We need 80 a year of the first moving segment of a prosthetic finger, which turns 90 degrees at the knuckle and carries the next joint 40 mm ahead. In mm from the knuckle pivot (x rearward, z to the nail), it straddles a base 16.6 wide, flat on top at z 11.1 back to x 21.4, on a 3 mm pin with a shim face at y -6.8; a gear sector is fixed inside it at y 8.6, keyed by an M2 screw at x -11. A 2 mm pin at x -40 carries a middle segment 15 wide and, inside that, a rocker 10 wide, and the base's link pin at x 4.5, z -4.5 must go in from the side once the finger is on. Fingers stand 22.1 apart; a knock of 10 N at x -97 pushes the straight finger back, indoors.

The 22.1 mm spacing allows a shell 20.4 mm wide. It straddles the 16.6 mm base with cheeks 1.6 mm thick and 0.3 mm of clearance a side. PETG is printed on the segment's back, and both pivots are then sized in line.

A knock gives 10 N x 97 mm = 0.97 N m at the knuckle. The roof runs on as a tail 18 mm behind the pivot and lands on the base, which takes 54 N there and spares the gears. The tail also covers the gears.

Two lugs under the roof, 3 mm behind the front pin, stop the middle segment from bending backward. They stand outside the rocker, 0.3 mm clear of it.

A boss on one cheek reaches in to y -6.8, so the pin's knurled end has 3.4 mm of plastic and the shim has its face. A 3.6 mm hole lets the link pin in. The back has a slot 1.9 mm wide.

CAD program (CadQuery, mm):

```python
"""Finger first segment. The blue shell: its tail covers the gears, and lands on the base as the stop of the open finger; two lugs under its roof stop the middle segment."""

import math
import cadquery as cq

PIN, KNUCKLE_PIN = 2, 3                     # steel pins at every pivot, knurled where plastic holds them
PIN_PRESS = PIN - 0.02
KNUCKLE_PRESS = KNUCKLE_PIN - 0.02
SLOT = 1.9                                  # lengthwise slots in the backs of the segments
KEY, KEY_CLEAR = (-11, 0), 2.4              # screw that keys a sector to its segment
FIRST = 40
TAIL, KNUCKLE_R, KNUCKLE_BOSS = 18, 13, (3.4, -6.8)                             # the boss round the knuckle pin's knurl: radius and face
FIRST_HALF = 10.2
FIRST_INSIDE = 8.6
CRANK_R = 6.35
CRANK_ANGLE = 45
ROCKER_HALF = 5
SIDE_GAP = 0.3
MIDDLE_STOP = 3                                                                 # behind the middle axis, the shoulders that meet when the finger is straight
FIRST_ROWS = [(19, 10, 12.9, -9, 6, 2.5), (-3, 10.05, 13.2, -9, 6, 2.5), (-25, 9.9, 12.2, -9, 6, 2.5), (-48, 9.4, 10.3, -9, 6, 2.5)]


def turned(p, angle):
    """A point (x, z) of a digit after flexing by that angle."""
    c, s = math.cos(math.radians(angle)), math.sin(math.radians(angle))
    return p[0] * c - p[1] * s, p[0] * s + p[1] * c


BASE_PIN = turned((0, -CRANK_R), CRANK_ANGLE)


def outline(wp, *corners):
    """A polygon; a third number rounds that corner."""
    points, ends = [cq.Vector(c[0], c[1]) for c in corners], []
    for k, corner in enumerate(corners):
        here, r = points[k], corner[2] if len(corner) > 2 else 0
        if not r:
            ends.append((here,))
            continue
        a, b = (points[k - 1] - here).normalized(), (points[(k + 1) % len(points)] - here).normalized()
        half = a.getAngle(b) / 2
        ends.append((here + a * (r / math.tan(half)), here + (a + b).normalized() * (r / math.sin(half) - r), here + b * (r / math.tan(half))))
    wp = wp.moveTo(ends[0][0].x, ends[0][0].y)
    for k, end in enumerate(ends):
        if k:
            wp = wp.lineTo(end[0].x, end[0].y)
        if len(end) > 1:
            wp = wp.threePointArc(end[1], end[2])
    return wp.close()


def rect(wp, u0, u1, v0, v1, r=0, below=None):
    low = r if below is None else below
    return outline(wp, (u0, v0, low), (u1, v0, low), (u1, v1, r), (u0, v1, r))


def across(x):
    """The plane across the finger at x, drawn in y and z."""
    return cq.Workplane("YZ", origin=(x, 0, 0))


def beside(y):
    """The plane beside the finger at y, drawn in x and z; it extrudes towards -y."""
    return cq.Workplane("XZ", origin=(0, y, 0))


def segment_skin(rows):
    return cq.Solid.makeLoft([rect(across(x), -half, half, bottom, top, above, below).val() for x, half, top, bottom, above, below in rows])


def cross_hole(p, d, y0, y1):
    return beside(y1).center(*p).circle(d / 2).extrude(y1 - y0)


edge, step, stop = -FIRST + 1.5, -16, -FIRST + MIDDLE_STOP

body = cq.Workplane(obj=segment_skin(FIRST_ROWS))
body = body.intersect(
    outline(
        beside(11),
        (TAIL, 14), (edge, 14), (edge, 6.8), (-FIRST - 7, 6.8, 6.7), (-FIRST - 7, -6.8, 6.7),
        (-FIRST + 1, -6.8), (-FIRST + 9, -10), (7, -10), (TAIL, 6, 3),
    ).extrude(22)
)

# knuckle cheeks
big, small, reach, level = KNUCKLE_R - 3, 6.3, -17, -3
c = (big - small) / reach
s = math.sqrt(1 - c * c)
for y0, y1 in ((-FIRST_HALF, 0.5 - FIRST_INSIDE), (FIRST_INSIDE - 0.5, FIRST_HALF)):
    body = body.union(
        beside(y1)
        .moveTo(big * c, level - big * s)
        .threePointArc((big, level), (big * c, level + big * s))
        .lineTo(reach + small * c, level + small * s)
        .threePointArc((reach - small, level), (reach + small * c, level - small * s))
        .close()
        .extrude(y1 - y0)
    )

body = body.intersect(rect(cq.Workplane("XY", origin=(0, 0, -14)), -FIRST - 12, TAIL, -10.6, 10.6, 3.5).extrude(28))

# inside
body = body.cut(rect(across(step), -FIRST_INSIDE, FIRST_INSIDE, -15, 11.3, 4.4, 0).extrude(TAIL + 1 - step))
pocket = cq.Solid.makeLoft([rect(across(x), -7.8, 7.8, -7.4, top, 3, 1).val() for x, top in ((step + 1, 10.6), (-FIRST - 8, 8.8))])
body = body.cut(cq.Workplane(obj=pocket))
body = body.cut(cq.Workplane(origin=(-FIRST - 8, 0, -11)).box(16.6, 15.6, 11, centered=(False, True, False)))
body = body.cut(cq.Workplane(origin=(-25, 0, -11)).box(step + 26, 2 * FIRST_INSIDE - 1, 1.98, centered=(False, True, False)))
body = body.cut(rect(cq.Workplane("XY", origin=(0, 0, 8)), -FIRST - 2, -10, -SLOT / 2, SLOT / 2, 0.9).extrude(6))

# knuckle boss and the lugs under the roof
body = body.union(beside(KNUCKLE_BOSS[1]).circle(KNUCKLE_BOSS[0]).extrude(KNUCKLE_BOSS[1] + FIRST_INSIDE))
for side in (-1, 1):
    y0, y1 = sorted((side * (ROCKER_HALF + SIDE_GAP), side * 7.9))
    body = body.union(outline(beside(y1), (stop, 6.2), (stop + 3, 6.2), (stop + 7, 9.6), (stop, 9.6)).extrude(y1 - y0))

# seat and clearance for an ISO 10642 screw whose head lies flush
d = 2
body = body.cut(
    cq.Workplane("XY", origin=(KEY[0], FIRST_HALF, KEY[1]))
    .polyline([(0, 0.5), (1.12 * d, 0.5), (1.12 * d, 0), (0.54 * d, -0.58 * d), (0.54 * d, -3), (0, -3)])
    .close()
    .revolve(360, (0, 0), (0, 1))
)

for hole in (
    cross_hole((0, 0), KNUCKLE_PRESS, -FIRST_HALF, FIRST_HALF),
    cross_hole((-FIRST, 0), PIN_PRESS, -10, 10),
    cross_hole(KEY, KEY_CLEAR, FIRST_INSIDE, FIRST_HALF),
    cross_hole(turned(BASE_PIN, -5.5), 3.6, -11, -8),            # way in for the link pin
):
    body = body.cut(hole)

result = body
```
